At the tail of a small quadcopter, one part is to carry the battery's panel socket and a control antenna.

- It slides down over two 5 mm posts, 50 mm apart, before an upper plate closes 35 mm above the lower one. It must not rattle.
- Taking the lower plate's top, midway between the posts, as datum: the socket's flange (41 x 14 mm, two M3 holes 32 mm apart) lies level at 40 mm height, 16.5 mm aft. Its body, 21 x 10.5 mm, passes down through the seat, and the plug enters from above.
- The upper plate ends 4.5 mm aft of the posts' line.
- The antenna has a 6 mm round hub lying across the aircraft, 30.5 mm aft with its axis 6 mm up; cable ties hold it.
- Two 5.5 mm battery leads and a thin antenna lead pass forward through the part.

Forty a year; outdoor use.

Both items hang behind a wall that the posts already hold. The wall is 8 mm thick and 34.7 mm high with 5.5 mm bores, and a foam strip in its top recess takes up the play. A 40 x 26.7 mm window passes the leads and leaves 4 mm of wall above and below, or 2.3 mm under the foam.

A 4 mm shelf runs aft from the wall's top and carries a raised seat, shaped like the flange, that brings the socket to its 40 mm height. The pocket through it is 0.5 mm larger than the socket's body each way. Two 4 mm holes take melted-in M3 inserts, since the plug is pulled often and screws cut straight into nylon would wear.

A boom, 22 mm wide and 4 mm thick, reaches back to the antenna. Its end is thinned to 3 mm as a seat for the hub, and four holes take the ties that hold it. PA12 powder printing makes the two overhanging arms without supports.

The model, in OpenSCAD:

```openscad
// Tail holder.

$fn = 96;
eps = 0.01;

SIDES = [1, -1];
M3 = 3;
PRINT_PLAY = 0.5;  // on a width or diameter of a printed piece
PRINT_CLEAR = M3 + PRINT_PLAY;
FOAM_T = 3;  // foam tape, free and fitted
FOAM_SET = 2;
FOOT_H = 4;
LOWER_T = 4;
POST_H = 35;
UPPER_T = 3;
FLOOR_Z = FOOT_H + LOWER_T;
POST_D = 5;
END_POST = [25, 129.5];
INSERT_D = 4;
INSERT_L = 4;
HOLDER_T = 8;
HOLDER_H = POST_H - 0.3;
HOLDER_BORE = POST_D + PRINT_PLAY;
HOLDER_PAD = [30, 5];  // foam that keeps the holder from rattling
HOLDER_PAD_Z = POST_H - FOAM_SET;
BOOM_W = 22;
BOOM_T = 4;
BOOM_SEAT = 14;
BOOM_TIES = [-6, 6];
TAIL_ANTENNA_Y = 160;
XT90_Y = 146;  // the battery socket's flange lies on a shelf behind the upper plate
XT90_Z = 48;
SHELF_W = 44;
SHELF_T = 4;
XT90_W = 21;
XT90_T = 10.5;
XT90_FLANGE = [41, 14];
XT90_SCREWS = [-16, 16];
DIPOLE_HUB_D = 6;
TIE_T = 1;
TIE_LEG = (DIPOLE_HUB_D + TIE_T) / 2;

y = TAIL_ANTENNA_Y - END_POST[1];
socket_y = XT90_Y - END_POST[1];
socket_z = XT90_Z - FLOOR_Z;
shelf_z = HOLDER_H - SHELF_T;

module slot(length, width) {
    hull()
        for (a = SIDES)
            translate([a * (length - width) / 2, 0])
                circle(d = width);
}

// The wall that slides over two posts; the origin lies between their feet.
module holder_wall() {
    difference() {
        linear_extrude(HOLDER_H)
            difference() {
                slot(2 * END_POST[0] + HOLDER_T, HOLDER_T);
                for (a = SIDES)
                    translate([a * END_POST[0], 0])
                        circle(d = HOLDER_BORE);
            }
        translate([-(HOLDER_PAD[0] + PRINT_PLAY) / 2, -(HOLDER_PAD[1] + PRINT_PLAY) / 2, HOLDER_PAD_Z])
            cube([HOLDER_PAD[0] + PRINT_PLAY, HOLDER_PAD[1] + PRINT_PLAY, FOAM_T]);
    }
}

// way for the battery and antenna leads
module lead_window() {
    translate([0, 0, HOLDER_H / 2])
        rotate([90, 0, 0])
            linear_extrude(2 * HOLDER_T, center = true)
                offset(r = 4)
                    square([40 - 2 * 4, HOLDER_H - 8 - 2 * 4], center = true);
}

// boom; the control antenna is tied to its seat
module boom() {
    difference() {
        translate([-BOOM_W / 2, 0, 0])
            cube([BOOM_W, y + BOOM_SEAT / 2, BOOM_T]);
        translate([-BOOM_W / 2 - eps, y - BOOM_SEAT / 2, UPPER_T])
            cube([BOOM_W + 2 * eps, BOOM_SEAT + eps, BOOM_T]);
        for (x = BOOM_TIES, a = SIDES)
            translate([x, y + a * TIE_LEG, -eps])
                cylinder(d = PRINT_CLEAR, h = BOOM_T + 2 * eps);
    }
}

// shelf and seat of the battery socket
module socket_shelf() {
    difference() {
        union() {
            translate([0, 0, shelf_z])
                linear_extrude(SHELF_T)
                    polygon([
                        [-SHELF_W / 2, HOLDER_T / 2 - eps],
                        [SHELF_W / 2, HOLDER_T / 2 - eps],
                        [XT90_SCREWS[1] + 3, socket_y],
                        [XT90_SCREWS[0] - 3, socket_y]
                    ]);
            translate([0, socket_y, shelf_z])
                linear_extrude(socket_z - shelf_z)
                    slot(XT90_FLANGE[0], XT90_FLANGE[1]);
        }
        translate([-(XT90_W + PRINT_PLAY) / 2, socket_y - (XT90_T + PRINT_PLAY) / 2, socket_z - POST_H / 2])
            cube([XT90_W + PRINT_PLAY, XT90_T + PRINT_PLAY, POST_H / 2 + eps]);
        for (x = XT90_SCREWS)
            translate([x, socket_y, socket_z - INSERT_L - 2])
                cylinder(d = INSERT_D, h = INSERT_L + 2 + eps);
    }
}

union() {
    difference() {
        holder_wall();
        lead_window();
    }
    boom();
    socket_shelf();
}
```
